A robot pulls a damp cloth over the floor on a plate under its tank. Design the plate. Coordinates in mm from the robot's centre: x sideways, y rearward, z from the floor.

- Tank: underside z 9. Slots 3.2 × 8.4 at (±44, 92) and (±103, 111) lead to ledges with their tops at z 15 and edges at x ±45.6 and ±104.6. No tools to remove it.
- Water drips at x ±21 and ±63, y 72.7, and must reach the cloth.
- Cloth: pile 4.2 thick, to be pressed lightly. Its front hem holds a 2.4 mm cord, 176 long, at y 62.3, z 6.7, slid in from the side. Six hook-and-loop pairs, 25 × 16 and 1.2 thick together, hold the rim at (±115.5, 91.5), (±88, 127), (±30, 152), with their long sides at 90°, 35° and 11° to x, along the rim.
- Magnet 8 × 3 at (87, 88), near the top.

Stay inside radius 175. Always wet. We build 300,000 a year.

The plate's underside lies at z 3.6, so it squeezes the 4.2 mm pile by 0.6 mm. That, not a motor, gives the wiping pressure.

It is an ABS tray, 5.4 mm high with a 1.8 mm floor, stiffened by ribs on top where the tank hides them. The cross rib at y 118 to 119.5 ends at x ±122.4, inside the rim's wall. The rim curves in there, its outside from x ±124.4 to ±123, so a rib to x ±127 would stick out by up to 4 mm at each end. ABS stands the constant wet and is springy enough for snap hooks.

Four hooks grip the tank's ledges by 0.6 mm. They are 1.2 mm thick and about 10 mm long, so fitting strains them by 1.5 × 1.2 × 0.6/10² = 1.1 %.

The front edge is a narrow nose, which the hem goes round. Behind it a groove takes the cord, and four fingers keep it from lifting out. The tape pairs lie in recesses 1.8 mm deep, so they do not press lumps into the cloth. Four 6 mm holes pass the drips, and a round pocket takes the magnet.

Hooks and fingers are formed through windows in the floor, so the injection mould needs no slides.

The model, in build123d:

```python
"""Mop plate."""

from functools import cache
from math import sqrt
from build123d import *

SIDES = (1, -1)  # left, right
DRAFT, DEEP = 1, 0.55  # degrees; tall walls take the smaller one
SKIN = 1.8
TAPER = 3
MAGNET = (8, 3)
MOP_MAGNET = (87, 88)
TANK_Z = 9
MANIFOLD_Y = 74.5
DRIP_X = (21, 63)
DRIP_Y = MANIFOLD_Y - 1.8
MOP_X, MOP_FRONT, MOP_R, TONGUE_X, TONGUE_Y = 130.3, 72, 171.5, 92, 58
CLOTH_T, MOP_PLATE_Z, MOP_HOOKS = 4.2, 3.6, [(45, 92), (104, 111)]  # the pile is 4.2 thick when free; the plate squeezes it by 0.6 against the floor
HEM_HALF = 88
CORD = (62.3, 6.7)
CORD_WALL = 63.9
CORD_TOP = 8
CORD_FINGERS = (25, 70)
TAPE, MOP_TAPES = (25, 16, 0.6), [((115.5, 91.5), 90), ((88, 127), -35), ((30, 152), -11)]  # along the cloth's rim


def both(*spots):
    """Each place and its twin on the other side."""
    return [(side * x, y) for x, y in spots for side in SIDES]


def rect(x0, x1, y0, y1, r=0):
    with BuildSketch() as sketch:
        with Locations(((x0 + x1) / 2, (y0 + y1) / 2)):
            RectangleRounded(abs(x1 - x0), abs(y1 - y0), r) if r else Rectangle(abs(x1 - x0), abs(y1 - y0))
    return sketch.sketch


def tile(width, length, r=0, at=(0, 0), turn=0):
    return Pos(*at) * Rot(0, 0, turn) * rect(-width / 2, width / 2, -length / 2, length / 2, r)


def disc(d, *spots):
    with BuildSketch() as sketch:
        with Locations(*(spots or [(0, 0)])):
            Circle(d / 2)
    return sketch.sketch


def shape(*corners):
    """A closed outline. A corner (x, y, r) is rounded; a corner in a list, [x, y], is a point on an arc between its neighbours."""
    with BuildSketch() as sketch:
        with BuildLine():
            for before, here, after in zip(corners[-1:] + corners[:-1], corners, corners[1:] + corners[:1]):
                if isinstance(here, list):
                    ThreePointArc(before[:2], tuple(here), after[:2])
                elif not isinstance(after, list):
                    Line(here[:2], after[:2])
        make_face()
        for x, y, r in (c for c in corners if len(c) == 3):
            fillet(sketch.vertices().sort_by_distance((x, y, 0))[0], r)
    return sketch.sketch


def twins(sketch):
    """The sketch and its mirror image on the other side."""
    return sketch + sketch.mirror(Plane.YZ)


def prism(sketch, start, end, draft=DRAFT, on=Plane.XY):
    """The sketch, carried from start to end along the plane's normal. It narrows on the way by the draft; a negative draft widens it."""
    way, solids = (1 if end > start else -1), []
    for face in sketch.faces():
        solid = extrude(Pos(0, 0, start) * face, abs(end - start), dir=(0, 0, way), mode=Mode.PRIVATE).solid()
        if draft:
            sides = [f for f in solid.faces() if f.geom_type != GeomType.PLANE or abs(f.normal_at().Z) < 0.5]
            solid = solid.draft(sides, Plane((0, 0, start), z_dir=(0, 0, way)), draft)
        solids.append(solid.moved(on.location))
    return solids


def pad(sketch, start, end, draft=DRAFT, on=Plane.XY):
    add(prism(sketch, start, end, draft, on))


def pocket(sketch, start, end, draft=DRAFT, on=Plane.XY):
    add(prism(sketch, start, end, draft, on), mode=Mode.SUBTRACT)


def cut(*tools):
    add([solid for tool in tools for solid in tool], mode=Mode.SUBTRACT)


def join(*features):
    add([solid for feature in features for solid in feature])


def bore(d, spots, start, end, on=Plane.XY):
    """Holes from core pins: the deep ones taper toward their end."""
    return prism(disc(d, *spots), start, end, DEEP if abs(end - start) > 4.6 else 0, on)


ALONG = Plane((0, 0, 0), x_dir=(1, 0, 0), z_dir=(0, -1, 0))  # sketches in x and z, carried along -y


def endwise(sketch, y0, y1, draft=DRAFT):
    """A sketch in x and z, carried from y0 to y1."""
    return prism(sketch, -y0, -y1, draft, ALONG)


HOOK_LEDGE = 15
HOOK_HALF = 4.25


def mop_corners(inset, tongue):
    x, front, r = MOP_X - inset, MOP_FRONT + inset, MOP_R - inset
    side = [(tongue, TONGUE_Y + inset - 1.5, 1.5), (tongue, front, 5), (x, front, max(11 - inset, 1)), (x, sqrt(r ** 2 - x ** 2), 22 - inset)]
    return [*side, [0, r], *[(-u, *rest) for u, *rest in side[::-1]]]


def each_tape():
    return [((s * x, y), s * turn) for (x, y), turn in MOP_TAPES for s in SIDES]


def cord_fingers(half, front, rear):
    return [tile(2 * half, rear - front, 0, (x, (front + rear) / 2)) for x, _ in both(*[(x, 0) for x in CORD_FINGERS])]


def cord_windows():
    """Under the fingers."""
    return [solid for plan in cord_fingers(5.3, CORD[0] - 0.6, CORD_WALL + 0.2) for solid in prism(plan, MOP_PLATE_Z, CORD_TOP)]


@cache
def make_mop_plate():
    """The cloth's hem goes round its nose, and the hem's cord slides into a groove behind that. The tapes lie in recesses."""
    low, top, tape_top = MOP_PLATE_Z, HOOK_LEDGE, CLOTH_T + 2 * TAPE[2]
    with BuildPart() as plate:
        pad(shape(*mop_corners(0, TONGUE_X - 3)) & rect(-140, 140, TONGUE_Y + 1, 180), low, TANK_Z, 2)
        pocket(shape(*mop_corners(SKIN, TONGUE_X - 3 - SKIN)) & rect(-140, 140, TONGUE_Y + 1 + SKIN, 180), TANK_Z, low + SKIN, 2)
        pad(twins(rect(30, 31.5, 82, 166) + rect(75, 76.5, 82, 151.6)) + rect(-122.4, 122.4, 118, 119.5), low + SKIN, TANK_Z)  # the cross rib ends inside the rim's wall
        join(*[prism(tile(TAPE[0] + 4.6, TAPE[1] + 4.6, 2.5, *place), low + SKIN, tape_top + SKIN, 0) for place in each_tape()],
             prism(disc(MAGNET[0] + 3, MOP_MAGNET), low + SKIN, TANK_Z), prism(rect(-HEM_HALF, HEM_HALF, CORD_WALL, CORD_WALL + 1.6), low + SKIN, TANK_Z))
        cut(*[prism(tile(TAPE[0] + 1, TAPE[1] + 1, 0.8, *place), low, tape_top, 0) for place in each_tape()],
            bore(MAGNET[0] + 0.1, [MOP_MAGNET], TANK_Z, TANK_Z - MAGNET[1] - 0.1),
            prism(rect(-100, 100, TONGUE_Y, CORD_WALL), CORD_TOP, TANK_Z, 0), prism(rect(-100, 100, TONGUE_Y + 1 + SKIN, CORD_WALL), low + SKIN, TANK_Z, 0),
            cord_windows())
        join(*[prism(finger, CORD_TOP, TANK_Z, 0) for finger in cord_fingers(5, CORD[0] - 0.1, CORD_WALL + 0.8)])  # keep the cord in
        hook = lambda x: shape((x - 0.8, low + 1), (x + 0.4, low + 1), (x + 0.5, top - 0.13), (x + 1.2, top + 0.57),
                               (x + 1.2, top + 0.9), (x + 0.2, top + 2.6), (x - 0.6, top + 2.6))
        cut(*[prism(twins(rect(x + 0.4, x + 3, y - 4.5, y + 4.5)), low, low + SKIN, 0) for x, y in MOP_HOOKS],
            bore(6, both(*[(x, DRIP_Y) for x in DRIP_X]), low, low + SKIN))
        join(*[[solid & prism(rect(-140, 140, y - HOOK_HALF, y + HOOK_HALF), low, 20, TAPER)[0] for solid in endwise(twins(hook(x)), y - 5, y + 5, 0)] for x, y in MOP_HOOKS])  # snap hooks, whose ramps let a side go at about 20 N
    return plate.part


result = make_mop_plate()
```
